Each motor has two six-pin sockets, one for power and one for feedback. In both, pin 1 must connect before the other five: it is earth in one and 0 V in the other. One design should serve both, so we need 40,000 a year.

Use the socket's pin floor as datum. The other pins' tips stand 3.0 above it, and pin 1 must touch 1.5 sooner. The plug's contacts take a round 0.85 pin and reach 2.8 down from its tip.

The sockets are PBT, moulded round the pins. The plastic reaches at least 2.5 below the floor in both; in the power socket it also surrounds pin 1 up to 1.5 above the floor. The pin must not pull out or turn as plugs go on and off.

Leads are soldered on from below, in line with the other pins' ends at 6.5 under the floor. The larger lead has 0.33 mm² of copper. The contact must stay clean for years at up to 105 °C.

To touch 1.5 before its neighbours, the tip has to stand 4.5 above the floor. With the solder end 6.5 below, the pin is 11.0 long.

It is headed from brass C260, which forms cold without cracking, then knurled, plated with 2 µm of nickel and gold plated on top. The nickel keeps the brass's zinc and copper from creeping through the gold, so that the contact does not tarnish. Heading wastes no metal as chips.

Both ends are 0.85 across. That is 0.57 mm² of brass, which conducts 28% as well as copper, so it is worth 0.16 mm² against the lead's 0.33 mm². Over so short a length that is enough: the whole pin has about 1.1 mΩ, as much as 21 mm of the lead. The middle is 1.0 across, from 2.5 below the floor to 1.5 above it. The knurl there keys into the moulded plastic against pull and twist, over 2.5 in the feedback socket and 4.0 in the power socket. Above it 3.0 stands free, and the top 2.8 of that is the contact.

Short cones, 0.2 long, join the thick part to the thin ones. Both ends have a 0.15 x 0.3 chamfer; the upper one leads the pin into the plug.

The model, in OpenSCAD:

```openscad
// Leading pin. Pin 1, earth or 0 V, stands higher and mates first.

$fn = 96;

PIN_D = 0.85;
PIN_SEAT_D = 1;
PIN_OUT = 3;
PIN_GRIP = 2.5;
PIN_TAIL = 6.5;
PIN_LEAD = 1.5;

// A solid of revolution from corners [r, z].
module turned(profile) {
    rotate_extrude() polygon(profile);
}

module pin(lead = 0) {
    r = PIN_D / 2;
    seat_r = PIN_SEAT_D / 2;
    tip = lead + PIN_OUT;
    turned([
        [0, -PIN_TAIL],
        [r - 0.15, -PIN_TAIL],
        [r, 0.3 - PIN_TAIL],
        [r, -PIN_GRIP - 0.2],
        [seat_r, -PIN_GRIP],
        [seat_r, lead],
        [r, lead + 0.2],
        [r, tip - 0.3],
        [r - 0.15, tip],
        [0, tip]
    ]);
}

pin(PIN_LEAD);
```
